Blade and chipbreaker of a hand plane are held together by one screw, which the user slackens at every honing. 8,000 are needed a year, and it must also suit spare chipbreakers.

Heights are from the blade's underside, which slides on its bed:
- Blade 2 mm thick, with an 11.11 mm wide slot that ends in a 17.5 mm eye. With the screw slack, the chipbreaker slides along the slot and comes off through the eye, screw and all.
- Chipbreaker 2 mm thick, tapped 5/16-18 (7.94 mm, pitch 1.411 mm) right through.
- Above the chipbreaker, 3.5 mm is free.
- Below the blade, a recess in the bed is 4.2 mm deep, 21 mm wide and 22 mm long. Its lower end stops the screw's head, and so the blade's feed.

It is turned with an ordinary screwdriver from below.

The head has to bridge the slot yet pass the eye. At 16 mm it bears 2.4 mm on each side of the slot and clears the eye by 1.5 mm in all. It is 3.5 mm high, so it slides in the 4.2 mm recess without touching the floor, and its 1.2 mm wide slot is 1.8 mm deep.

The shank is 5 mm long: 2 mm of blade, 2 mm of chipbreaker and 1 mm through, so that the whole thread is used. For one pitch under the head it is relieved to 7 mm. That relief ends inside the blade's thickness, so full thread meets the chipbreaker.

Even so, 2 mm of plate holds only 1.4 turns of this coarse thread. The spares fix that, and the screw should be tightened by feel. I have it cold headed from soft steel, with a rolled thread, and blackened.

The part in CadQuery (millimetres):

```python
"""Chipbreaker screw, drawn head up, so upside down to its place in the plane.

z = 0 is the blade's underside; +z points down into the bed's recess.
"""

import cadquery as cq

BREAKER = (7.94, 1.411)  # d, pitch
SLOT_W = 1.2
SLOT_DEPTH = 1.8
BREAKER_SCREW = (BREAKER, 5, 16, 3.5, 3)  # thread, length, head_d, head_h, rim


def screw(thread, length, d, height, rim):
    """A slotted screw with a rolled thread; its head is domed above the rim."""
    thread_d, pitch = thread
    neck = (thread_d - 0.65 * pitch) / 2
    rise = height - rim
    dome_r = ((d / 2) ** 2 + rise**2) / (2 * rise)
    body = (
        cq.Workplane("XZ")
        .moveTo(0, height)
        .radiusArc((d / 2, rim), dome_r)
        .lineTo(d / 2, 0)
        .lineTo(neck, 0)
        .lineTo(neck, -pitch)
        .lineTo(thread_d / 2, -pitch)
        .lineTo(thread_d / 2, -length)
        .lineTo(0, -length)
        .close()
        .revolve(360, (0, 0), (0, 1))
    )
    slot = (
        cq.Workplane("XY")
        .workplane(offset=height - SLOT_DEPTH)
        .box(d + 1, SLOT_W, SLOT_DEPTH, centered=(True, True, False))
    )
    return body.cut(slot)


result = screw(*BREAKER_SCREW)
```
